- Insulates the earthed steel cover of a power supply from live parts under it. The rule is 2.5 mm of air, or solid insulation.
- Datum: x case mid-width, y case front, z underside; mm.
- Cover: top's underside at z 39.2, right wall's inner face at x 24.45, inside bend radius 0.8. Tongues are bent down from its top, left of x −19.4, and reach down to z 37.45.
- Live heat sink, at 230 V mains potential and about 90 °C: top at z 36.9, but no higher than z 33.8 left of x −14.9; y 137 to 217. Other live parts from y 70 on; behind y 232 the nearest to the cover's right wall is a transformer, 11 mm from it.
- The cover's screw ears on the base: right wall up to z 15; left top at y 286 to 294. A fan ends at y 66.2.
- Another liner covers the right side up to z 20, as far back as y 232.
- 50,000 a year, flame class V-0.

Only 2.3 mm separates the heat sink from the cover, so air alone does not meet the rule. A sheet of PC V0 film does, at a cost of 0.4 mm of height, and polycarbonate stands 90 °C.

The film is self-adhesive and is stuck into the cover before that goes on, so nothing has to be threaded in over the finished board. It is cut flat on a steel-rule die and folded once, hot, to follow the cover's top and right wall.

Its edges come from what it must miss. The top part starts at x −19.4, where the tongues begin. These stay bare, as 3.65 mm of air lies between them and the lower side of the heat sink. The side part ends at z 15.5, 0.5 mm above the ears, and so overlaps the other liner by 4.5 mm as far as that one's side reaches. Behind that the wall is bare below z 15.5, where 11 mm of air meets the rule. In length it runs from y 68, behind the fan, to y 282, 4 mm before the left ear.

CAD program (CadQuery, mm):

```python
"""Upper liner. Lines the cover from its tongues to the ears of the base."""

import cadquery as cq

W = 50.5
H = 40
T, R = 0.8, 0.8  # sheet, inside bend radius
INNER = W / 2 - T  # inside of the side walls
TOP = H - T  # underside of the cover
EAR_W = 8
LEFT_SCREWS = [(-19, 19), (-19, 290)]
RIGHT_SCREWS = [(30 + 89 * i, 11) for i in range(4)]  # y, z
HOOK_ROOT = -19.4
FILM = 0.4
LINER_Y = (68, 288)

foot = RIGHT_SCREWS[0][1] + EAR_W / 2 + 0.5
length = LEFT_SCREWS[1][1] - EAR_W - LINER_Y[0]

result = (
    cq.Workplane("XZ", origin=(0, LINER_Y[0], 0))
    .moveTo(HOOK_ROOT, TOP)
    .lineTo(INNER - FILM - R, TOP)
    .tangentArcPoint((INNER, TOP - FILM - R), relative=False)
    .lineTo(INNER, foot)
    .lineTo(INNER - FILM, foot)
    .lineTo(INNER - FILM, TOP - FILM - R)
    .tangentArcPoint((INNER - FILM - R, TOP - FILM), relative=False)
    .lineTo(HOOK_ROOT, TOP - FILM)
    .close()
    .extrude(-length)
)
```
